The air valve of a solvent bottle cap sits in this housing, which screws by hand into a port in the cap's PTFE core and is replaced every six months. Heights are from the port's mouth: the 1/4-28 UNF thread goes down 10.5 mm, and a 60 degree seat 4.8 mm across lies at 12 mm. Inside, a polypropylene cup, the valve seat, stands at +22.6 mm on a 13.7 mm pilot that widens to 14.4 mm, and a rubber bill 3.3 mm wide hangs from it to +17.1 mm. A polypropylene lid stands at +30.6 mm on a 16.5 mm pilot that widens to 17.2 mm; both must be airtight. A filter disc 15 mm across lies between them, and overpressure leaves through four 1 mm holes on a 5.8 mm circle in the cup's floor, which must stay open below. A tag leans on the outside at 20.8 mm across, between +30.4 and +32.7 mm. A tube fitting with a 7 mm head, 12 mm to the side, must lift out until its top is at +20.7 mm. The lid's inlet at +44 mm is pulled sideways with 5 N, 300 ml/min of air passes, and solvent vapour rises inside. Build 10,000 a year.

Polypropylene stands the vapour, moulds well and welds to inserts of the same plastic. The shape is a cup on a slim stem. Its underside rises from +19.3 to +22.2 mm, so the neighbouring fitting lifts out beneath it.

The stem is weakest at the thread root, about 5.24 mm across with a 2.07 mm bore. There 5 N × 44 mm over 13.8 mm³ gives 16 MPa, half of yield. That is why the bore is only 1.8 mm at the tip. Air at 300 ml/min still moves at just 2 m/s. Above the thread the bore opens to about 5 mm to house the rubber bill. Under the pocket it flares to 12.2 mm, which keeps the four overpressure holes open, as they reach only 6.8 mm across.

The tip's 60 degree cone seals on the port. The stem's foot starts 0.2 mm above the core and stops the screw once the cone has bedded in.

The 14 mm pocket and 16.8 mm socket are each 0.4 mm smaller than their inserts, and that overlap melts in an ultrasonic weld. Two pads with a rib at each side give the fingers a grip.

CAD program (build123d, mm):

```python
"""Valve body."""

from math import radians, tan
from build123d import *

DRAFT, VALVE_DRAFT = 0.6, 1  # degrees that upright moulded walls lean
SLOPE, VALVE_SLOPE = tan(radians(DRAFT)), tan(radians(VALVE_DRAFT))
UNF_D = 6.35
ENGAGED_L = 7.5  # full thread of a fitting or the valve in its port
PORT_THREAD_DEPTH = ENGAGED_L + 3  # with the tap's lead and the last quarter turn
PORT_DEPTH = PORT_THREAD_DEPTH + 1.5
SEAT_D, SEAT_ANGLE = 4.8, 60
SEAT_SLOPE = tan(radians(SEAT_ANGLE / 2))
THREAD_CHAMFER = 0.5
NOSE_TIP_D = 3.75
SPIGOT_D = 5.1
NOSE_TIP_Z = -PORT_DEPTH - (SEAT_D - NOSE_TIP_D) / 2 / SEAT_SLOPE
TIP_BORE = 1.8  # inside the 1/4-28 UNF thread
TIP_CONE_Z = -PORT_DEPTH + (SPIGOT_D - SEAT_D) / 2 / SEAT_SLOPE  # the cone seals on the port's whole seat
STEM_FOOT_Z = 0.2  # the cone beds in so far; then the foot lands on the core as a stop
STEM_FOOT_D, STEM_TOP_D, STEM_H, STEM_BLEND = 7.5, 8.3, 19.3, 1
CUP_D, CUP_Z, CUP_TOP = 19.2, 22.2, 28.8
COLLAR_D, COLLAR_Z, COLLAR_TOP = 20.8, 30.4, 32.7
RIM_D, RIM_Z = 18.8, 34
RIB_W, RIB_DEPTH, RIB_FLANK, RIB_CREST_R, RIB_Z = 4, 1.4, 55, 10.3, 23.4
PAD_R, PAD_Z, PAD_ARC = 10.2, 26.5, 54  # grip pad between two ribs
PAD_STARTS = [90, 270]
SOCKET_D, LID_Z = 16.8, 30.6  # takes the lid
TRAP_D, TRAP_Z = 18, 32.4  # room round the lid for weld flash
CUP_BORE = 15.6
POCKET_D, POCKET_Z, POCKET_H, POCKET_LEDGE = 14, 22.6, 1.8, 0.9  # takes the valve seat
STEM_BORE, STEM_BORE_Z, STEM_BORE_TOP = 5.2, 2, 20.3


def corner(sketch, point):
    """The sketch's corner nearest to a point."""
    return sketch.vertices().sort_by_distance(point)[0]


thread_r, cup_r, collar_r, bore_r = UNF_D / 2, CUP_D / 2, COLLAR_D / 2, CUP_BORE / 2
pocket_r, pocket_top = POCKET_D / 2, POCKET_Z + POCKET_H
with BuildPart() as body:
    with BuildSketch(Plane.XZ) as outside:
        Polygon((0, NOSE_TIP_Z), (NOSE_TIP_D / 2, NOSE_TIP_Z), (SPIGOT_D / 2, TIP_CONE_Z),
                (thread_r - THREAD_CHAMFER, -ENGAGED_L - THREAD_CHAMFER), (thread_r, -ENGAGED_L),
                (thread_r, STEM_FOOT_Z), (STEM_FOOT_D / 2, STEM_FOOT_Z), (STEM_TOP_D / 2, STEM_H),
                (cup_r, CUP_Z), (cup_r + (CUP_TOP - CUP_Z) * VALVE_SLOPE, CUP_TOP),
                (collar_r - (COLLAR_TOP - COLLAR_Z) * VALVE_SLOPE, COLLAR_Z), (collar_r, COLLAR_TOP),
                (RIM_D / 2, RIM_Z), (0, RIM_Z), align=None)
        fillet(corner(outside, (STEM_TOP_D / 2, STEM_H)), STEM_BLEND)
    revolve(axis=Axis.Z)
    # Grip pads run down from the collar, with a rib at each side
    for start in PAD_STARTS:
        with BuildSketch(Plane.XZ.rotated((0, 0, start - PAD_ARC))):
            Polygon((bore_r, RIB_Z), (cup_r, RIB_Z), (PAD_R - (COLLAR_Z - PAD_Z) * VALVE_SLOPE, PAD_Z),
                    (PAD_R, COLLAR_Z), (bore_r, COLLAR_Z), align=None)
        revolve(axis=Axis.Z, revolution_arc=PAD_ARC)
        with BuildSketch(Plane.XY.offset(COLLAR_Z)):
            with PolarLocations(RIB_CREST_R - RIB_DEPTH / 2, 2, start, -PAD_ARC, endpoint=True):
                Trapezoid(RIB_W, RIB_DEPTH, RIB_FLANK, rotation=-90)
        extrude(amount=RIB_Z - COLLAR_Z, taper=VALVE_DRAFT)
    # Air passage, pocket for the valve seat, and lid socket
    with BuildSketch(Plane.XZ):
        Polygon((0, NOSE_TIP_Z), (TIP_BORE / 2, NOSE_TIP_Z), (TIP_BORE / 2 - NOSE_TIP_Z * SLOPE, STEM_FOOT_Z),
                (STEM_BORE / 2 - STEM_BORE_TOP * VALVE_SLOPE, STEM_BORE_Z), (STEM_BORE / 2, STEM_BORE_TOP),
                (pocket_r - POCKET_LEDGE, POCKET_Z), (pocket_r, POCKET_Z), (pocket_r + POCKET_H * VALVE_SLOPE, pocket_top),
                (bore_r - (LID_Z - pocket_top) * VALVE_SLOPE, pocket_top), (bore_r, LID_Z),
                (SOCKET_D / 2, LID_Z), (SOCKET_D / 2 + (TRAP_Z - LID_Z) * VALVE_SLOPE, TRAP_Z), (TRAP_D / 2, TRAP_Z),
                (TRAP_D / 2 + (RIM_Z - TRAP_Z) * VALVE_SLOPE, RIM_Z), (0, RIM_Z), align=None)
    revolve(axis=Axis.Z, mode=Mode.SUBTRACT)

result = body.part
```
